The white lower front cover of a driverless floor scrubber.

- Datum: wheel axle and floor; x to the side, y to the rear, z up, in mm.
- It meets the side panels at y -245, where the outer faces are 720 apart.
- It surrounds the chassis floor plate at z 275: front edge at y -473 between x ±203, then 45 degree corners to x ±347, with sides at ±351.
- A safety scanner's beam passes below at z 198, over a bumper that ends at 193. Keep the beam free.
- A dark hood stands behind, with its face at y -474. It must show from z 690 up, 340 wide there and 600 wide at z 950.
- Fanless electronics inside need 200 cm² of air inlet, to be covered by separate grilles.
- Trolley knocks, detergent, people leaning on it.
- Volume: 60 a year.

Sixty covers of this size call for thermoforming: one tool, one 7 mm ABS sheet, then routing. Forming stretches the sheet to about 1.7 times its area, which leaves the 4 mm wall on average. The sheet is drawn forward about 240 mm, so the sides lean in 3 degrees toward the nose to release.

The plan follows the floor plate: a flat nose at y -481, two 45 degree cheeks, and sides that reach 360 at the seam. Inside the sheet this leaves 3 to 5 mm round the plate. The upright corners are rounded to 60 and 70 mm, which limits how far the sheet thins there and softens a knock.

The hem is cut at z 215, 17 mm above the beam. From z 657 the front leans back 23.5 degrees. A V-shaped notch opens it for the hood, from 332 mm wide at its foot to 652 mm at z 964. Each cheek has a routed window 92 mm wide with a slanting top, together 263 cm² of opening. The grilles as drawn, with 4 mm slots, leave only about 110 cm² of it free, 90 short of the need. Before the covers are made, the grilles must change to at least 76% open area: a mesh of 1 mm wire at 9 mm pitch leaves about 208 cm².

CAD program (CadQuery, mm):

```python
"""Front shell."""

from math import cos, radians, sin, sqrt, tan
import cadquery as cq

SKIN = 4  # wall of all formed covers
EDGE = 4  # radius on the edges of the forming tools
CORE = SKIN + EDGE
DRAFT = 3
HEM = 215  # lower edge of the covers
SIDE, NOSE, CHEEK = 360, -481, 686  # white shell; a cheek is the upright plane x - y = CHEEK
SEAM_Y = -245
V_FOOT, V_TOP, V_RAKE = 659, 1031, 23.5
V_NOTCH = [(166, V_FOOT), (200, 678), (326, 964), (345, 1006), (345, 1080)]  # x, z
BADGE_X, BADGE_FOOT, BADGE_W, BADGE_LOW, BADGE_HIGH = 280, 296, 108, 124, 250


def tand(angle):
    return tan(radians(angle))


def both(half):
    """A symmetric outline from its +x half."""
    return [*half, *[(-x, y) for x, y in reversed(half)]]


def polygon_face(plane, points):
    return cq.Face.makeFromWires(cq.Workplane(plane).polyline(points).close().val())


def trim(body, point, normal, inset=0):
    """Cuts away all that lies beyond a plane."""
    plane = cq.Plane(origin=point, xDir=(1, 0, 0), normal=normal)
    return body.cut(cq.Workplane(plane).workplane(offset=-inset).rect(4000, 4000).extrude(2000))


def rounded(core, radius):
    hollow = core.solids().val().shell([], radius)
    skin = max(hollow.Shells(), key=lambda s: s.Area())
    return cq.Workplane(obj=cq.Solid.makeSolid(skin))


def formed(core):
    """The sheet that lies on a forming tool; the core is the tool less its edge radius."""
    return rounded(core, CORE).cut(rounded(core, EDGE))


def nose_plan(side, at_y, nose, cheek, back, radii):
    """The plan of a front cover at its core: flat nose, two cheeks, two drafted sides."""
    side, nose, cheek = side - CORE, nose + CORE, cheek - CORE * sqrt(2)
    corner = (side - at_y * tand(DRAFT) - cheek) / (1 - tand(DRAFT))
    plan = polygon_face(
        "XY",
        both([(cheek + nose, nose), (cheek + corner, corner), (side + (back - at_y) * tand(DRAFT), back)]),
    )
    for y, radius in zip((nose, corner), radii):
        plan = plan.fillet2D(radius - CORE, [v for v in plan.Vertices() if abs(v.Center().y - y) < 0.01])
    return plan


def inlet_window():
    plane = cq.Plane(origin=(BADGE_X, BADGE_X - CHEEK, BADGE_FOOT), xDir=(1, 1, 0), normal=(1, -1, 0))
    window = polygon_face(
        plane,
        [
            (8 - BADGE_W / 2, 6),
            (BADGE_W / 2 - 8, 6),
            (BADGE_W / 2 - 8, BADGE_HIGH - 20),
            (8 - BADGE_W / 2, BADGE_LOW - 40),
        ],
    )
    return window.fillet2D(17, window.Vertices())


def front_core():
    plan = nose_plan(SIDE, SEAM_Y, NOSE, CHEEK, SEAM_Y + 25, (60, 70)).translate(cq.Vector(0, 0, HEM - 25))
    core = cq.Workplane(obj=cq.Solid.extrudeLinear(plan, cq.Vector(0, 0, 900)))
    core = trim(core, (0, NOSE, V_FOOT - 2), (0, -cos(radians(V_RAKE)), sin(radians(V_RAKE))), CORE)
    return trim(core, (0, SEAM_Y, V_TOP), (0, -tand(DRAFT), 1), CORE)


def v_notch():
    notch = polygon_face("XZ", both(V_NOTCH))
    return notch.fillet2D(30, [v for v in notch.Vertices() if v.Center().z < V_TOP])


shell = formed(front_core())
shell = trim(shell, (0, SEAM_Y, 0), (0, 1, 0))
shell = trim(shell, (0, 0, HEM), (0, 0, -1))
shell = shell.cut(cq.Workplane(obj=cq.Solid.extrudeLinear(v_notch(), cq.Vector(0, NOSE - 10, 0))))

window = inlet_window().translate(cq.Vector(0, 3 * SKIN, 0))
inlet = cq.Workplane(obj=cq.Solid.extrudeLinear(window, cq.Vector(0, -6 * SKIN, 0)))

result = shell.cut(inlet).cut(inlet.mirror("YZ"))
```
